Two tail panels of a drone meet in an inverted V, and one fitting must join them at the top. Each panel slopes down 26°. Along each panel, measure x from the apex and y forward from the trailing edge.

- Panel skins, 1 mm thick, start at x 72 on a symmetrical 12% section of 281 mm chord. The fitting continues their outer surface.
- Each panel has two carbon spars, 16 mm diameter at y 225 and 10 mm at y 90, both ending at x 32.
- The skins end at y 42. Between them a 2 mm plywood web, with its front face at y 50, runs along each panel from x 72 and is glued to the fitting.
- A 3 mm hinge pin at y 38 reaches in to x 62.5 and turns with its control surface.
- About 45 N of air load arrives from each panel in cruise.
- Outdoor use, rain and sun.
- Make 24 each year.

Four spar sockets at two angles, inside an aerofoil surface, would be awkward to machine or to assemble from sheet. Printed in PA12, they are one light piece without tooling.

Each spar is bonded over 48 mm, three diameters of the larger one. The bores are 0.3 mm over size for glue. Solid bands, 4 mm wider than the spars, surround them; between the bands the fitting is hollow with walls of about 1.6 mm. The hollows open at the panel ends, so loose powder can be removed.

An 8 mm lip steps inside each panel and gives the skins a gluing land, which keeps the outside flush. Aft of y 46 the section is solid. There a 3.2 mm hole, 11 mm deep, forms the bearing for the hinge pin, with over 4 mm of nylon above and below it.

The model, in CadQuery:

```python
"""Tail apex. The origin is the apex at the trailing edge; forward is -y, so the brief's y is negative here."""

import math
import cadquery as cq

BOND, SEAM = 0.15, 0.09  # glue line, and what a skin stops short of a seam
SKIN_WALL = 1.0
THICKNESS = 0.12  # NACA 0012 on the tail
TAIL_SLOPE = 26
TAIL_CHORD = 281
TAIL_PANEL = (72, 670)
TAIL_SPARS = [(-225, 16, 14), (-90, 10, 8)]  # y, diameter, bore
TAIL_HINGE_Y = -38
TAIL_SHROUD_Y = -42
TAIL_SOCKET = 40
TAIL_LIP = 8
PRINT_WALL = 1.6
PIVOT_D = 3
PIVOT_OUT = 10
TAIL_RIB_END_Y = TAIL_SHROUD_Y - 8


def foil_point(u, side):
    half = 5 * THICKNESS * (0.2969 * math.sqrt(u) - 0.126 * u - 0.3516 * u**2 + 0.2843 * u**3 - 0.1036 * u**4)
    return TAIL_CHORD * (u - 1), side * (TAIL_CHORD * half + SEAM * u)


def foil(side, out=0.0, aft=0.0):
    """One surface of the aerofoil as (y, z), from the nose aft, lying so far outside the inner face of its skin."""
    last = (aft + TAIL_CHORD) / TAIL_CHORD
    points = []
    for k in range(21):
        u = last * (1 - math.cos(math.radians(4.5 * k)))
        y, z = foil_point(u, side)
        if k == 0:
            points.append((y - out, z))
            continue
        y0, z0 = foil_point(u - 1e-4, side)
        y1, z1 = foil_point(min(u + 1e-4, 1), side)
        length = math.hypot(y1 - y0, z1 - z0)
        points.append((y - side * out * (z1 - z0) / length, z + side * out * (y1 - y0) / length))
    return points


def foil_prism(start, end, out, aft=0.0):
    upper, lower = foil(1, out, aft), foil(-1, out, aft)[::-1]
    knots = list(range(len(upper)))
    return (
        cq.Workplane("YZ", origin=(start, 0, 0))
        .spline(upper, parameters=knots)
        .lineTo(*lower[0])
        .spline(lower[1:], parameters=knots, includeCurrent=True)
        .close()
        .extrude(end - start)
    )


def rod(diameter, start, end, y):
    return cq.Workplane("YZ", origin=(start, y, 0)).circle(diameter / 2).extrude(end - start)


mouth, far = TAIL_PANEL[0], -15
lip = mouth + TAIL_LIP

body = foil_prism(mouth, far, SKIN_WALL).union(foil_prism(lip, mouth, -BOND, TAIL_RIB_END_Y))

room = foil_prism(lip, far, -BOND - PRINT_WALL, TAIL_SHROUD_Y - 14).union(
    foil_prism(mouth - PRINT_WALL, far, SKIN_WALL - PRINT_WALL, TAIL_SHROUD_Y - 4)
)
for y, diameter, _ in TAIL_SPARS:
    room = room.cut(cq.Workplane(origin=(0, y, 0)).box(4 * lip, diameter + 4, 50))

apex = body.cut(room)
for y, diameter, _ in TAIL_SPARS:
    apex = apex.cut(rod(diameter + 0.3, lip, mouth - TAIL_SOCKET - 0.5, y))
apex = apex.cut(rod(PIVOT_D + 0.2, mouth, mouth - PIVOT_OUT - 1, TAIL_HINGE_Y))

half_space = cq.Workplane().box(2 * lip, 3 * TAIL_CHORD, 4 * lip, centered=(False, True, True))
result = (
    apex.rotate((0, 0, 0), (0, 1, 0), TAIL_SLOPE)
    .intersect(half_space)
    .mirror("YZ", union=True)
)
```
